A heavy-lift drone carries a small obstacle radar on the front cross tube of its landing gear. This part joins the two. Datum: the tube's axis at the middle of the aircraft; x points aft, y along the tube, z up.

- Tube: 16 mm outside diameter, straight, with both ends free during assembly.
- Radar: 90 g, 20 deep, 62 wide, 70 mm high. Its rear face is at x = -20, centred on z = -13, with two M3 threads, 8 mm deep, at y = ±14, z = -22.
- The radar's tilt about the tube is set at assembly and must then hold.
- A hard landing of 12 g puts 11 N on the radar, 30 mm ahead of the tube: 0.32 N·m.
- Rain, -40 to 50 °C.
- 40 a year.

The part has to grip a round tube at any angle and offer a flat face to the radar. At 40 a year, PA12 printed in powder gives both in one piece without a tool.

A barrel 24 mm across and 40 long is bored 16.1, so it slides on from the tube's end and keeps about 4 mm of wall. A 1.6 mm slit on the rear side runs between two ears, and one M4 screw at x = 17 closes it. The slit faces away from the radar, so tightening does not bend the radar's seat.

The seat is a plate 4 mm thick and 40 wide at x = -20 to -16, joined to the barrel by a solid web. It reaches down to z = -29 to take the two M3 screws. Their heads sit behind it at z = -22, below the barrel's underside at -12, where a key reaches them from the rear. A 10 mm screw leaves 6 mm in the radar's thread.

The model, in build123d:

```python
"""Radar clamp. About the crossbar, which runs along y; the radar is screwed to its front."""

from build123d import *

CLEAR = {3: 3.4, 4: 4.5, 5: 5.5, 6: 6.6, 8: 9}  # ISO 273 medium
BAR_D = 16
TEE_SLIT = 1.6
RADAR_AT = (-20, -13)
RADAR_SCREWS = [(-14, -22), (14, -22)]
STANDING = (Align.CENTER, Align.CENTER, Align.MIN)


def block(x0, x1, y0, y1, z0, z1, mode=Mode.ADD):
    with Locations((min(x0, x1), min(y0, y1), min(z0, z1))):
        Box(abs(x1 - x0), abs(y1 - y0), abs(z1 - z0), align=Align.MIN, mode=mode)


def boss(d, start, end, spots=((0, 0),), plane=Plane.XY, mode=Mode.ADD):
    with Locations(*[plane.location * Pos(u, v, min(start, end)) for u, v in spots]):
        Cylinder(d / 2, abs(end - start), align=STANDING, mode=mode)


def hole(d, start, end, spots=((0, 0),), plane=Plane.XY):
    boss(d, start, end, spots, plane, Mode.SUBTRACT)


with BuildPart() as clamp:
    boss(BAR_D + 8, -20, 20, plane=Plane.XZ)
    block(RADAR_AT[0], RADAR_AT[0] + 4, -20, 20, -29, 8)
    block(RADAR_AT[0], 0, -20, 20, -8, 8)
    block(0, 23, -10, 10, -7, 7)
    hole(BAR_D + 0.1, -20, 20, plane=Plane.XZ)
    block(0, 23, -20, 20, -TEE_SLIT / 2, TEE_SLIT / 2, Mode.SUBTRACT)
    hole(CLEAR[4], -7, 7, [(17, 0)])
    hole(CLEAR[3], RADAR_AT[0], RADAR_AT[0] + 4, RADAR_SCREWS, Plane.YZ)

result = clamp.part
```
